- Left side of a benchtop instrument's frame; 600 a year. It carries half of about 50 kg.
- Datum: outer face x = 0 (inward positive), cabinet's rear y = 0, bench z = 0. Room: y 1.2 to 370, z 26 to 618.
- Base plate below: M4 screws from underneath at x 22.5, y 120 and 330.
- M4 screws from outside into inner panels, at (y, z): (361, 70), (361, 285), (361, 505), (50, 520), (310, 520), (35, 247), (70, 247), (33, 341), (63, 341).
- Rear panel: three tabs 11 wide and 13 long lie flush in this wall at z 255, 411 and 567; one M4 screw at x 6.5, z 397.
- Rear grille, y 90 to 91.2: locate its edge at z 125.
- Outer cover: 2.9 screws from inside at y 18 and 335, z 98 and 580. Its lower inside corner has radius 29.5 about x 18.5, z 53.
- Top rim: 2.9 screws from below at x 7, y 60 and 320.
- Protective earth reaches this wall through the base's screws, and passes on to the mains cover through the two at z 341, whose toothed washers cut the coat.

Everything here bolts to one flat sheet, so I fold it from 2 mm DC01, punched on a turret and powder coated. No press die is needed.

The lower edge turns inward 31.5 mm to lie on the base, with M4 threads in drawn collars. These threads carry the earth, so they are plugged while the wall is coated. An ordinary 2 mm inside bend would foul the cover's round corner, so this one has a 10 mm radius and clears it by about 1 mm. A 7 mm lip turned up at the end stiffens the flange.

The top flange, 16 mm wide, takes the rim's screws. A small lug folded at the rear edge is tapped for the rear panel's screw. Its hole begins less than 1 mm from the bend, which would pull a punched hole oval, so it is drilled and tapped after folding. Notches 13 deep and 15 high let the panel's tabs lie flush.

A tab 29 mm high, cut and turned in at z 125, enters a notch in the grille and locates it without another part. Holes for M4 are 5 mm, which allows for folding errors. There are also five 58 × 8 mm slots low at the rear.

CAD program (build123d, mm):

```python
"""Left wall, lying on its outer face: x, y and z here are the brief's y, z and x. Screw places that begin with x give the cabinet's own x, in which the outer face is at LEFT."""

from build123d import *

GAUGE, SKIN = 2, 1.2  # this wall's sheet; the rear panel's and grille's
LEFT = -256.5
SILL = 26
TOP = 618
DEPTH = 372
IN_FRONT = DEPTH - GAUGE
DRAWN = {3: 1.3, 4: 1.7}
CLEARANCE = 5
SILL_LEFT = -225
SILL_BEND = 10
SILL_LIP = 7
SHELF_Z = 236
DECK_Z = 529
GRILLE_Y = 90
BASE_SCREWS = [(x, y) for x in (-234, 248) for y in (120, 330)]
WET_SCREWS = [(DEPTH - 11, z) for z in (70, 285, 505)]
DECK_SCREWS = [(y, DECK_Z - 9) for y in (50, 310)]
SHELF_SCREWS = [(y, SHELF_Z + 11) for y in (35, 70)]
WALL_SCREWS = WET_SCREWS + DECK_SCREWS + SHELF_SCREWS
VENT, VENTS = (58, 8), [(44, 135 + 20 * k) for k in range(5)]
CATCH, CATCH_AT = (29, 10.5), (GRILLE_Y + 5.9, 125)  # the lance that locates the grille
TAB = 11
TAB_LENGTH = 13
SIDE_TABS = (255, 411, 567)
PANEL_SCREWS = [(-199, 521), (186, 521), (-250, 397), (258, 288)]
COVER_SCREWS = [(y, z) for y in (18, 335) for z in (98, 580)]
SIDE_RIM_SCREWS = [(-249.5, 60), (-249.5, 320)]
HOOD_Z = 349
HOOD_SCREWS = [(y, HOOD_Z - 8) for y in (33, 63)]
CUT = Mode.SUBTRACT


def turned(steps, mode=Mode.ADD):
    """Revolves (diameter, z) steps about z at each current location."""
    points = [(0, 0, steps[0][1]), *[(d / 2, 0, z) for d, z in steps if d], (0, 0, steps[-1][1])]
    add(Solid.revolve(Face(Wire.make_polygon(points)), 360, Axis.Z), mode=mode)


def barrel(d, z0, z1, mode=Mode.ADD):
    turned([(d, z0), (d, z1)], mode)


def slab(size, z0, z1, r=0, mode=Mode.ADD, taper=0):
    """A rectangle with corners r, from z0 to z1, at each current location."""
    with BuildSketch(Plane.XY.offset(z0), mode=Mode.PRIVATE) as outline:
        RectangleRounded(*size, r) if r else Rectangle(*size)
    add(extrude(outline.sketch, z1 - z0, taper=taper, mode=Mode.PRIVATE) if not taper else Solid.extrude_taper(outline.face().moved(Pos(0, 0, z0)), (0, 0, z1 - z0), taper), mode=mode)


def facing(at, way):
    return Plane(at, z_dir=way).location


def holes(d, places, way=(0, 0, 1), depth=GAUGE):
    """Plain holes from each place along way."""
    with Locations([facing(at, way) for at in places]):
        barrel(d, 0, depth, CUT)


def collars(d, places, way=(0, 0, 1)):
    """Threads in collars that are drawn out of the sheet, from each place along way."""
    with Locations([facing(at, way) for at in places]):
        barrel(d + GAUGE, GAUGE, GAUGE + DRAWN[d])
        barrel(d, 0, GAUGE + DRAWN[d], CUT)


def flange(side, at, span, height, way=1, t=GAUGE, r=None, relief=None, lip=0):
    """Bends a flange up (way 1) or down (-1) from a sheet on z = 0; its outer face lies at x or y = at, with a relief at each end of span."""
    r, relief, middle, width = r or t, relief or t, sum(span) / 2, span[1] - span[0]
    out = Vector(side[1] == "x", side[1] == "y") * (1 if side[0] == "+" else -1)
    origin = Vector(at, middle) if side[1] == "x" else Vector(middle, at)
    plane = Plane(origin + (0, 0, 0 if way > 0 else t), x_dir=out, z_dir=out.cross(Vector(0, 0, way)))
    with Locations(plane * Pos(-r - t, 0)):
        Box(30, t, width, align=(Align.MIN, Align.MIN, Align.CENTER), mode=CUT)
        with Locations([(-t / 2, 0, s * (width + relief) / 2) for s in (-1, 1)]):
            Box(30, t, relief, align=(Align.MIN, Align.MIN, Align.CENTER), mode=CUT)
    with BuildSketch(plane) as section:
        with Locations((-r - t, r + t)):
            Circle(r + t)
            Circle(r, mode=CUT)
            Rectangle(r + t, r + t, align=(Align.MIN, Align.MAX), mode=Mode.INTERSECT)
        with Locations((0, r + t)):
            Rectangle(t, height - r - t, align=(Align.MAX, Align.MIN))
        if lip:  # turned back over the sheet
            between(-lip, 0, height - t, height)
            fillet(corners(section, (0, height)), 1.5 * t)
            fillet(corners(section, (-t, height - t)), 0.5 * t)
    extrude(section.sketch, width / 2, both=True)


def lance(w, length, rise, t):
    """A tab cut on three sides and turned up about its root at -y."""
    slab((w, length), 0, t, mode=CUT)
    with Locations(Pos(0, -length / 2, t / 2) * Rot(rise, 0, 0)):
        Box(w, length, t, align=(Align.CENTER, Align.MIN, Align.CENTER))
        Cylinder(t / 2, w, rotation=(0, 90, 0))


def between(x0, x1, y0, y1):
    with Locations((x0, y0)):
        Rectangle(x1 - x0, y1 - y0, align=Align.MIN)


def corners(sketch, *points):
    return [sketch.vertices().sort_by_distance((*p, 0))[0] for p in points]


lug = PANEL_SCREWS[2][1]
with BuildPart() as wall:
    with BuildSketch():
        between(SKIN, IN_FRONT, SILL, TOP)
        with Locations([(SKIN, z) for z in SIDE_TABS]):
            Rectangle(2 * TAB_LENGTH, TAB + 4, mode=CUT)
        with Locations(VENTS):
            SlotOverall(*VENT, mode=CUT)
        with Locations(WALL_SCREWS + HOOD_SCREWS):
            Circle(CLEARANCE / 2, mode=CUT)
        with Locations(COVER_SCREWS):
            Circle(3.4 / 2, mode=CUT)
    extrude(amount=GAUGE)
    flange("-y", SILL, (SKIN, IN_FRONT), SILL_LEFT - LEFT, r=SILL_BEND, lip=SILL_LIP)
    flange("+y", TOP, (SKIN, IN_FRONT), 16)
    flange("-x", SKIN, (lug - 18, lug + 6.5), 14)
    with Locations(Pos(*CATCH_AT) * Rot(0, 0, -90)):
        lance(*CATCH, 90, GAUGE)
    holes(4, [(SKIN, lug, PANEL_SCREWS[2][0] - LEFT)], (1, 0, 0))
    collars(4, [(y, SILL, x - LEFT) for x, y in BASE_SCREWS[:2]], (0, 1, 0))
    holes(3.4, [(y, TOP, x - LEFT) for x, y in SIDE_RIM_SCREWS], (0, -1, 0))

result = wall.part
```
